- The part carries a servo motor's torque to the large gear of a robot's main axis.
- Datum: the motor's mounting face; sizes run down the shaft.
- Motor shaft: 24 mm, with a shoulder at 5 mm and its end at 35 mm, an 8 mm key, and an M8 thread in the end.
- Mating gear: module 2, 100 teeth, 20°, 150 mm from the shaft, teeth from 31 to 47 mm. It must run at half the motor's speed.
- The motor is fitted and removed with this part on it, through a 110 mm bore. The recess below is 108 mm across and ends at 51 mm.
- 11 N m steady, 30 N m at peak, reversing, up to 3,700 rpm, in oil.
- 3,000 pieces a year.

Half speed against 100 teeth needs 50. Their tips are 104 mm across, which passes the 110 mm bore with 3 mm to spare all round. The teeth are 17 mm wide, 1 mm more than the mating gear. The extra lies toward the motor, so a pinion that sits slightly low still bears over the full width.

16MnCr5 is forged, turned, hobbed and case-hardened; bore and flanks are then ground. The peak tooth force is only 30 / 0.05 = 600 N, so the hard case is there for wear.

The teeth sit at the far end of the shaft, so a 40 mm hub runs back from them to the shaft's shoulder. It leaves 4.7 mm of steel over the keyway. From below, a 32 mm recess takes the washer and the head of a centre screw. Its floor lies 0.5 mm beyond the shaft's end, so the screw pulls the hub against the shoulder and doesn't bottom on the shaft.

The part in FreeCAD (millimetres):

```python
"""Swing pinion. z = 0 is its toothed end, 47 mm below the motor's mounting face; z runs up toward the motor."""

import math
import FreeCAD as App
import Part
from FreeCAD import Vector


def polar(radius, angle):
    return Vector(radius * math.cos(math.radians(angle)), radius * math.sin(math.radians(angle)), 0)


def evenly(count, first=0):
    return [first + 360 * k / count for k in range(count)]


class Motor:
    def __init__(self, screw, shaft, reach):
        self.screw = screw
        self.shaft = shaft
        self.reach = reach


class Spur:
    def __init__(self, module, teeth, start, end, backlash):
        self.module = module
        self.teeth = teeth
        self.start = start
        self.end = end
        self.backlash = backlash  # off each tooth
        self.tip = module * (teeth + 2)


LEAD_IN = 0.5
KEY = {4: (2.5, 1.8), 6: (3.5, 2.8), 8: (4, 3.3)}  # DIN 6885: depth in the shaft and in the hub
PRESSURE_ANGLE = 20
LARGE = Motor(screw=8, shaft=24, reach=35)
SHAFT_SHOULDER = 5
MOTOR_1 = (-150, 0, 309)
PINION_1 = Spur(2, 50, 0, 17, backlash=0.05)
GEAR_1_Z = 262
PINION_1_SINK = MOTOR_1[2] - GEAR_1_Z - LARGE.reach - 0.5


def turned(profile):
    """A body of revolution about z from corners in the xz plane."""
    face = Part.Face(Part.makePolygon(profile + profile[:1]))
    return face.revolve(Vector(0, 0, 0), Vector(0, 0, 1), 360)


def steps(start, lengths):
    """Corners (radius, 0, z) along steps of (diameter, end)."""
    corners = []
    for d, end in lengths:
        corners += [Vector(d / 2, 0, start), Vector(d / 2, 0, end)]
        start = end
    return corners


def chamfered(profile, size=LEAD_IN):
    """An anticlockwise profile with a lead-in on every square outside corner."""
    corners = []
    for k, p in enumerate(profile):
        a, b = profile[k - 1] - p, profile[(k + 1) % len(profile)] - p
        if a.cross(b).y > 0:
            corners += [p + v.normalize() * size for v in (a, b)]
        else:
            corners.append(p)
    return corners


def stepped(start, outside, bore):
    """The profile of a turned piece from its steps outside and inside."""
    return chamfered(steps(start, outside) + steps(start, bore)[::-1])


def half_tooth(gear, radius):
    """Half the angle that an involute tooth takes at a radius, in degrees."""
    angle, pitch = math.radians(PRESSURE_ANGLE), gear.module * gear.teeth / 2
    there = math.acos(pitch * math.cos(angle) / radius)
    thick = gear.module * math.pi / 2 - gear.backlash
    return math.degrees(thick / (2 * pitch) + math.tan(angle) - angle - math.tan(there) + there)


def tooth_gap(gear, root, tip):
    """The gap between two teeth, centred on +x and open beyond the tips."""
    radii = [root + (tip + 0.15 - root) * share for share in (0, 0.1, 0.3, 0.62, 1)]
    # the root circle lies outside the base circle, so the flank is involute all the way down
    flank = [polar(r, 180 / gear.teeth - half_tooth(gear, r)) for r in radii]
    other = [Vector(p.x, -p.y, 0) for p in flank]
    outer = Vector(tip + gear.module, 0, 0)
    edges = [
        Part.Arc(flank[0], flank[1], flank[2]),
        Part.Arc(flank[2], flank[3], flank[4]),
        Part.LineSegment(flank[4], outer),
        Part.LineSegment(outer, other[4]),
        Part.Arc(other[4], other[3], other[2]),
        Part.Arc(other[2], other[1], other[0]),
        Part.LineSegment(other[0], flank[0]),
    ]
    return Part.Face(Part.Wire([e.toShape() for e in edges]))


def hob(body, gear):
    """Cuts spur teeth, the first one on +x."""
    gap = tooth_gap(gear, gear.tip / 2 - 2.25 * gear.module, gear.tip / 2)
    cutter = gap.translated(Vector(0, 0, gear.start)).extrude(Vector(0, 0, gear.end - gear.start))
    return body.cut([cutter.rotated(Vector(0, 0, 0), Vector(0, 0, 1), a) for a in evenly(gear.teeth, 180 / gear.teeth)])


def hub_keyway(body, d, start, end, width):
    return body.cut(Part.makeBox(d / 2 + KEY[width][1], width, end - start, Vector(0, -width / 2, start)))


def swing_pinion_profile():
    top = MOTOR_1[2] - GEAR_1_Z - SHAFT_SHOULDER
    return stepped(0, [(PINION_1.tip, PINION_1.end), (40, top)], [(32, PINION_1_SINK), (LARGE.shaft, top)])


# the seam of the turned faces lies in a tooth gap and in the keyway
pinion = turned(swing_pinion_profile()).rotated(Vector(0, 0, 0), Vector(0, 0, 1), 180 / PINION_1.teeth)
pinion = hub_keyway(pinion, LARGE.shaft, 0, MOTOR_1[2] - GEAR_1_Z, LARGE.screw)
pinion = hob(pinion, PINION_1)

result = pinion
Part.show(result)
```
